- First pinion of a small servo's gear train, fixed on the motor's shaft.
- Shaft: 1.0 mm, plain, ending 1.7 mm above the motor's bearing nose. The nose is the datum and must not be rubbed.
- It drives a plastic wheel of 48 teeth, module 0.2, 20°, profile shift -0.5, at 5.7 mm centres. That wheel lies 0.3 to 1.1 mm above the nose. The ratio must be 5.33:1.
- Another wheel reaches to 1.0 mm from the shaft's axis, 2.4 mm above the nose.
- Load: 1.35 mN m at stall, up to 21,250 rpm (at 6 V), both ways, in light grease.
- 200,000 a year. The maker's gear hobs begin at module 0.3.

48 / 5.33 gives 9 teeth at module 0.2, too fine for the shop's hobs. At this volume the pinion is metal injection moulded in 316 stainless, then its bore is sized.

Nine teeth would be undercut, so the profile is shifted by +0.5. That matches the wheel's -0.5 and keeps the 5.7 mm centres. Each root is one full radius. The tooth load is only 1.35 / 0.9 = 1.5 N, so grip on the shaft matters more than tooth strength.

The bore is 0.985 mm, a press fit on the 1.0 mm shaft, with a small lead-in at one end. The pinion is 1.5 mm long though the wheel is 0.8 mm thick; the extra length grips the shaft. About 0.25 mm of metal is left between bore and tooth root. The press stretches it by up to 0.015 / 0.985 = 1.5%, which is past yield, but 316 is ductile enough to bear that.

The part in CadQuery (millimetres):

```python
"""Motor pinion. Origin on its underside, which sits 0.2 mm above the motor's nose; the top is then flush with the shaft's end."""

from math import acos, atan, cos, hypot, pi, radians, sin, tan
import cadquery as cq


class Gear:
    def __init__(self, teeth, module, pressure_angle, shift, addendum):
        self.teeth = teeth
        self.module = module
        self.pressure_angle = pressure_angle
        self.shift = shift
        self.addendum = addendum


MOTOR_PINION = Gear(9, 0.2, 20, 0.5, 0.85)
BACKLASH, FLANK_DEPTH = 0.04, 0.75  # of each mesh; and how many modules a wheel's flank runs on under its shifted pitch circle
PINION_FACE = 1.5
PINION_PRESS, FINE_LEAD_IN = 0.015, 0.07
MOTOR_SHAFT_D = 1
PINION_BORE = MOTOR_SHAFT_D - PINION_PRESS


def polar(radius, angle):
    return radius * cos(angle), radius * sin(angle)


def tip_radius(gear):
    return gear.module * (gear.teeth / 2 + gear.shift + gear.addendum)


def gear_outline(gear):
    """Involute teeth, one on +x, with a full radius in each root. A pinion's flanks run down to its base circle."""
    teeth, module, alpha = gear.teeth, gear.module, radians(gear.pressure_angle)
    base, tip, pitch = module * teeth / 2 * cos(alpha), tip_radius(gear), 2 * pi / teeth
    foot = base if teeth < 17 else module * (teeth / 2 + gear.shift - FLANK_DEPTH)
    half_at_base = (pi / 2 + 2 * gear.shift * tan(alpha) - BACKLASH / 2 / module) / teeth + tan(alpha) - alpha
    low, high = tan(acos(base / foot)), tan(acos(base / tip))
    rolls = [low + (high - low) * k / 5 for k in range(6)]
    flank = [(base * hypot(1, roll), half_at_base - roll + atan(roll)) for roll in rolls]
    normal = pitch / 2 - half_at_base + low  # from the middle of the gap to where the foot's normal meets the base circle
    root = base * (1 / cos(normal) - tan(normal) + low)
    outline = cq.Workplane("XY")
    for k in range(teeth):
        rising = [polar(radius, k * pitch - half) for radius, half in flank]
        falling = [polar(radius, k * pitch + half) for radius, half in reversed(flank)]
        outline = (
            outline.spline(rising)
            .threePointArc(polar(tip, k * pitch), falling[0])
            .spline(falling)
            .threePointArc(polar(root, (k + 0.5) * pitch), polar(foot, (k + 1) * pitch - flank[0][1]))
        )
    return outline.close()


bore = PINION_BORE

# Metal injection moulded instead of hobbed in brass, since hobs begin at module 0.3
pinion = (
    gear_outline(MOTOR_PINION)
    .extrude(PINION_FACE)
    .faces("<Z")
    .workplane(origin=(0, 0, 0))
    .cskHole(bore, MOTOR_SHAFT_D + 2 * FINE_LEAD_IN, 90)
)

result = pinion
```
